This contact meets the raised nub of an AA cell, about 5 mm across, in the open battery cradle of a toy, and passes up to 1.9 A to a lead twisted on outside. A spring at the cell's other end presses the nub toward the cradle's end wall with 4.5 to 6.5 N, and the contact may hold the nub no more than 1 mm off that wall. On the cell's axis the wall, 1.5 mm thick, has a 4.2 mm round seat at the foot of a slot open at the top; two cheeks in front of it stand 9.9 mm apart. Yearly need: 100,000, each pushed in by hand.

The other end already has the spring, so this contact can lie flat against the wall and take only 0.7 mm of length. It is coiled from one nickel-plated spring steel wire, which leaves no joint between the spiral and the lead's eye.

The outer turn has a radius of 4.8 mm. Over the wire that is 10.3 mm, and the cheeks squeeze it by 0.4 mm, so the contact stays put when the cell is out. From there the wire spirals inward in one plane. Its last half turn runs from 2.6 to 1.7 mm off the axis, just where the nub presses.

The wire then leaves through the wall as a neck of 3¼ turns, 4.1 mm across, which lies in the 4.2 mm seat. Behind the wall it turns out into an open eye, 3.7 mm inside, onto which the stripped lead is twisted.

The model, in FreeCAD:

```python
"""Positive terminal. Flat spiral for the cell's nub, on z = 0; neck and lead eye are below."""

import FreeCAD as App
import Part
from FreeCAD import Vector

WIRE_D = 0.7
NECK_R = 1.7
BASE_R = 4.8
LEAD_EYE = [("turn", 90), ("bend", 90, 1.5, 0), ("feed", 1.5), ("bend", 300, 2.2, 0.9)]
CONTACT_WIRE = [("bend", 180, BASE_R, 0), ("bend", 90, BASE_R, 0), ("bend", 180, 3.7, 0), ("bend", 180, 2.15, 0), ("bend", 1170, NECK_R, 0.8)] + LEAD_EYE
CONTACT_START = (BASE_R, 0, 0)
WIRE_HEADING, WIRE_TOWARD = (0, -1, 0), (-1, 0, 0)


def wire_points(start, moves):
    """Centre line of a coiled wire."""
    at, heading, toward = Vector(*start), Vector(*WIRE_HEADING), Vector(*WIRE_TOWARD)
    points = [at]
    for kind, amount, *coil in moves:
        if kind == "turn":
            toward = App.Rotation(heading, amount).multVec(toward)
        elif kind == "feed":
            points += [at + heading * (amount * k / 2) for k in (1, 2)]
        else:
            (radius, pitch), axis, count = coil, heading.cross(toward), round(amount / 30)
            for k in range(1, count + 1):
                a = amount * k / count
                points.append(at + (toward - App.Rotation(axis, a).multVec(toward)) * radius + axis * (pitch * a / 360))
            turn = App.Rotation(axis, amount)
            heading, toward = turn.multVec(heading), turn.multVec(toward)
        at = points[-1]
    return points


start = CONTACT_START
moves = CONTACT_WIRE

curve = Part.BSplineCurve()
curve.interpolate(wire_points(start, moves))
path = curve.toShape()

profile = Part.Circle(path.valueAt(path.FirstParameter), path.tangentAt(path.FirstParameter), WIRE_D / 2)
wire = Part.Wire([path]).makePipeShell([Part.Wire([profile.toShape()])], True, True)

result = wire
Part.show(result)
```
